Under each long side of a machine table its guide rail would lie open to spray. We want a skirt there, which travels with the table over the saddle. Datum: middle of the table's side, at its underside.
- The side is 870 mm long, with M5 threads 56 mm up, in the middle and 415 to either side. Way covers adjoin at both ends.
- The saddle's upper face lies 40 mm below the datum. A drip gutter in it runs from 15 mm inside the table's side to 21 outside.
- The right-hand skirt carries a travel scale, 1.2 mm thick. Its three M3 screws, 4 mm long, sit 4 mm below the datum, at 5 mm from the middle and 291 to either side of that.
- A fixed pointer stands 4 mm off the table's side, in front of the scale. Its tip lies 16 mm below the datum, lower than the heads of the scale's screws.
- Emulsion runs down it. 60 machines a year, two skirts each.

Skirt and scale together must pass behind a pointer that stands 4 mm off the table. A flat sheet of 1.52 mm DC01 with the 1.2 mm scale on it leaves 1.3 mm, so there is no room for an outward fold or rib at that height. The blank is laser cut and powder coated.

It hangs 28 mm below the table's underside. That closes most of the 40 mm gap and still clears the saddle by 12 mm. Where it hangs over the saddle, what runs down it drips from the lower edge into the gutter.

The sheet is 97 mm high and 868 long, 1 mm short of the table at each end, to go in between the way covers. A gap of 0.2 mm would be too tight: some 0.08 mm of powder on each end of the sheet takes 0.16 of the 0.4 mm. The covers' own powder takes none, since it also lies between their flanges and the table's ends and sets them out by as much. The cutting tolerance over this length can take the rest. With 1 mm at each end, the powder leaves 1.84 of 2 mm for it. Three 5.5 mm holes take its screws.

The scale's M3 threads are cut in the sheet itself, three turns each. They lie below the table's underside, so the screw tips have free air behind them. Both skirts have these holes, and one piece fits either side.

The part in CadQuery (millimetres):

```python
"""Table skirt.

The origin lies in the middle of the lower edge, on the face toward the table, 28 below the table's underside; y points up and z outward.
"""

import cadquery as cq

SHEET = 1.52  # 16 gauge
SEAM = 1  # the sheet stops so far short of the table at each end, for powder and cutting tolerance
CLEARANCE_M5 = 5.5
THREAD_M3 = 3

TABLE_HALF, TABLE_TOP = (289, 435), 773
COVER_HEIGHT = 133
TABLE_SKIRT_Z = (TABLE_TOP - COVER_HEIGHT + 4, 741)
SCALE_W = 27
Y_SCALE_L = 596
Y_POINTER = 5
Y_SCALE_AT = (Y_POINTER, 3)

half = TABLE_HALF[1] - SEAM
height = TABLE_SKIRT_Z[1] - TABLE_SKIRT_Z[0]
screws = [(x, height - 13) for x in (20 - TABLE_HALF[1], 0, TABLE_HALF[1] - 20)]
scale_screws = [
    (Y_SCALE_AT[0] + x, Y_SCALE_AT[1] + SCALE_W - 6)
    for x in (7 - Y_SCALE_L / 2, 0, Y_SCALE_L / 2 - 7)
]

skirt = (
    cq.Workplane("XY")
    .box(2 * half, height, SHEET, centered=(True, False, False))
    .faces(">Z")
    .workplane(origin=(0, 0, 0))
    .pushPoints(screws)
    .hole(CLEARANCE_M5)
    .faces(">Z")
    .workplane(origin=(0, 0, 0))
    .pushPoints(scale_screws)
    .hole(THREAD_M3)
)

result = skirt
```
